Design the crank that raises a robot's 1,000 kg lift platform. A reducer drives it with 400 Nm rated and 640 Nm peak through a 32 mm shaft, 70 mm long, with a 10 x 8 x 50 mm key. Taking the reducer's face as datum, two needle bearings with 50 mm inner rings lie at 12 to 34 mm and 74 to 96 mm, and the fixed structure round them ends at 99 mm. At 47 mm, an 18 mm hole in that structure and a 7 mm hole in the spacer between the inner rings give access to a set screw. A 20 mm pressed-in pin, 30 mm off the axis, takes a connecting rod whose middle lies at 127.5 mm and which pulls with up to 12.5 kN. The reducer's shaft must carry torque only. 400 a year.

To keep the rod's pull off the reducer, the crank is a hollow journal with a disc at its end, turned in one piece from 42CrMo4. The 50 mm journal is ground and runs in both bearings; the reducer's shaft only enters its 32 mm bore.

The rod pulls 42.5 mm outside the outer bearing's middle: 12.5 kN x 42.5 mm = 531 Nm, or about 52 MPa in the hollow journal before the keyway is counted. The key is the harder case. It presses on the bore's keyway with about 210 MPa at 400 Nm and 330 MPa at the peak, which is why the steel is an alloy grade.

The disc is 100 mm across and 20 mm thick, which leaves 10 mm outside the pin's hole. Only 4 mm remains between that hole and the bore, so the keyway is broached on the opposite side. A 56 mm shoulder stops the bearing rings, and an M6 set screw holds the crank on the shaft.

The part in build123d (millimetres):

```python
"""Crank. A disc crank whose journal runs in bearings of its own, so that the reducer takes torque only.
z = 0 is the journal's free end, 12 mm from the reducer's face, and z runs away from the reducer."""

from build123d import *

LEAD = 0.5  # lead-in chamfer of turned pieces
LIFT_GEAR = (115, 140, 32, 70, 8, (10, 8, 50, 5))
LEVER_T = 20
PIN_D = 20
CRANK_R = 30
CRANK_SCREW = 35
ARM_Y = 165
BRACKET_Y = 65
CRANK_Y = BRACKET_Y + 12
CRANK = [(50.015, ARM_Y - CRANK_Y - 4), (56, 4), (100, LEVER_T)], [(LIFT_GEAR[2], ARM_Y - CRANK_Y + LEVER_T)]  # journal m5
ON = (Align.CENTER, Align.CENTER, Align.MIN)


def rod(d, z0, z1, points=((0, 0),), mode=Mode.ADD):
    with Locations(*[(x, y, min(z0, z1)) for x, y in points]):
        Cylinder(d / 2, abs(z1 - z0), align=ON, mode=mode)


def bore(d, z0, z1, points=((0, 0),)):
    rod(d, z0, z1, points, Mode.SUBTRACT)


def drilled(at, along, d, depth):
    with Locations(Plane(at, z_dir=along)):
        Cylinder(d / 2, depth, align=ON, mode=Mode.SUBTRACT)


def keyway_depth(gear):
    """From the axis to the floor of a hub's DIN 6885 keyway."""
    return gear[2] / 2 + gear[5][1] - gear[5][3] + 0.3


def keyway(gear, length, angle=0):
    with Locations(Rot(0, 0, angle)):
        Box(keyway_depth(gear), gear[5][0], length, align=(Align.MIN, Align.CENTER, Align.MIN), mode=Mode.SUBTRACT)


def contour(steps, side):
    """Points (r, z) along turned steps, outside (1) or inside (-1), with a lead-in on each proud corner."""
    points, z = [], 0
    for k, (d, length) in enumerate(steps):
        drops = [side * (d - steps[j][0]) / 2 if 0 <= j < len(steps) else d for j in (k - 1, k + 1)]
        before, after = [drop > 3.1 * LEAD and length > 3 * LEAD for drop in drops]
        points += [(d / 2 - side * LEAD, z), (d / 2, z + LEAD)] if before else [(d / 2, z)]
        z += length
        points += [(d / 2, z - LEAD), (d / 2 - side * LEAD, z)] if after else [(d / 2, z)]
    return points


def length_of(profile):
    return sum(length for _, length in profile[0])


def turned(profile):
    inside = contour(profile[1], -1) or [(0, 0), (0, length_of(profile))]
    with BuildPart(mode=Mode.PRIVATE) as p:
        with BuildSketch(Plane.XZ):
            Polygon(*contour(profile[0], 1), *inside[::-1], align=None)
        revolve(axis=Axis.Z)
    return p.part


with BuildPart() as p:
    add(turned(CRANK))
    bore(PIN_D, length_of(CRANK) - LEVER_T - 1, length_of(CRANK), [(-CRANK_R, 0)])
    keyway(LIFT_GEAR, length_of(CRANK))
    drilled((0, 0, CRANK_SCREW), (0, -1, 0), 6, 30)

result = p.part
```
